- Two thin sensor sheaths at the end of a gas probe need protection from knocks, with the flow still free to cross them. The same part must stop the probe from being blown out of its gland.
- Datum: the carrier's shoulder, 16 to 17 mm in diameter. Sizes run down from it.
- Carrier: M16 x 1 external thread, ending at 10 mm. A 2 x 18 mm pin crosses it at 6 mm, along the flow.
- Sheaths: 3 mm in diameter, centres 7 mm apart across the flow, tips at 52.5 mm.
- Path: bores of 20.5 mm, with small steps at the joints.
- Gland: a chamber 20.5 mm wide and 63 mm deep must take the whole part. Its flat roof has an 18.1 mm hole for the stem.
- Load on the roof: 954 N, at the test pressure of 37.5 bar.
- Dry air or nitrogen, -20 to 150 °C; 3,000 a year.

This part is both a cage and a stop. It is turned from heavy 316L tube, which saves boring out a solid bar.

- **Stop:** the outside is 19.5 mm, which leaves 0.5 mm all round in the bores. The upper rim stays square and meets the chamber's roof on a ring of 18.1 to 19.5 mm, or 41 mm². At 954 N that is 23 MPa.
- **Length:** 62 mm fits the 63 mm chamber and reaches 9.5 mm past the sheath tips.
- **Slots:** two opposite slots, 12 x 42 mm, let the gas through. The sheaths span 10 mm, so each has 1 mm to the slot's straight edge. A closed ring 6 mm high joins the ribs at the free end.
- **Nose:** it tapers to 17.9 mm, to find its way past the steps between bores.
- **Pin hole:** if the thread worked loose, the stop would be lost, so a pin locks it. Hole and slots are timed to the thread, so the slots face the flow.

The model, in OpenSCAD:

```openscad
// Guard. z runs up from its free end; the carrier's shoulder is at z = GUARD_L.

$fn = 96;

eps = 0.01;

GUARD_M = 16;
GUARD_P = 1;
GUARD_D = 19.5;
GUARD_L = 62;
GUARD_THREAD_L = 11;
GUARD_SLOT_W = 12;
GUARD_SLOT_L = 42;
GUARD_SLOT_Z = 27;
GUARD_PIN_D = 2;
GUARD_PIN_Z = 56;
GUARD_OUT = [[GUARD_D - 1.6, 0], [GUARD_D, 2], [GUARD_D, GUARD_L]];
GUARD_IN = [
    [GUARD_M - GUARD_P, -eps],
    [GUARD_M - GUARD_P, GUARD_L - GUARD_THREAD_L],
    [GUARD_M, GUARD_L - GUARD_THREAD_L],
    [GUARD_M, GUARD_L + eps]
];

// Revolves [diameter, z] steps about z.
module turned(steps) {
    rotate_extrude()
        polygon([
            [0, steps[0][1]],
            for (s = steps) [s[0] / 2, s[1]],
            [0, steps[len(steps) - 1][1]]
        ]);
}

module guard_pin_hole() {
    translate([0, 0, GUARD_PIN_Z])
        rotate([0, 90, 0])
            cylinder(d = GUARD_PIN_D, h = 2 * GUARD_D, center = true);
}

module guard_slot() {
    rotate([90, 0, 90])
        linear_extrude(2 * GUARD_D, center = true)
            hull()
                for (side = [-1, 1])
                    translate([0, GUARD_SLOT_Z + side * (GUARD_SLOT_L - GUARD_SLOT_W) / 2])
                        circle(d = GUARD_SLOT_W);
}

// screwed home on a timed thread and pinned; its rim stands proud of the stem, so that the probe can't be blown out
module guard() {
    difference() {
        turned(GUARD_OUT);
        turned(GUARD_IN);
        guard_slot();
        guard_pin_hole();
    }
}

guard();
```
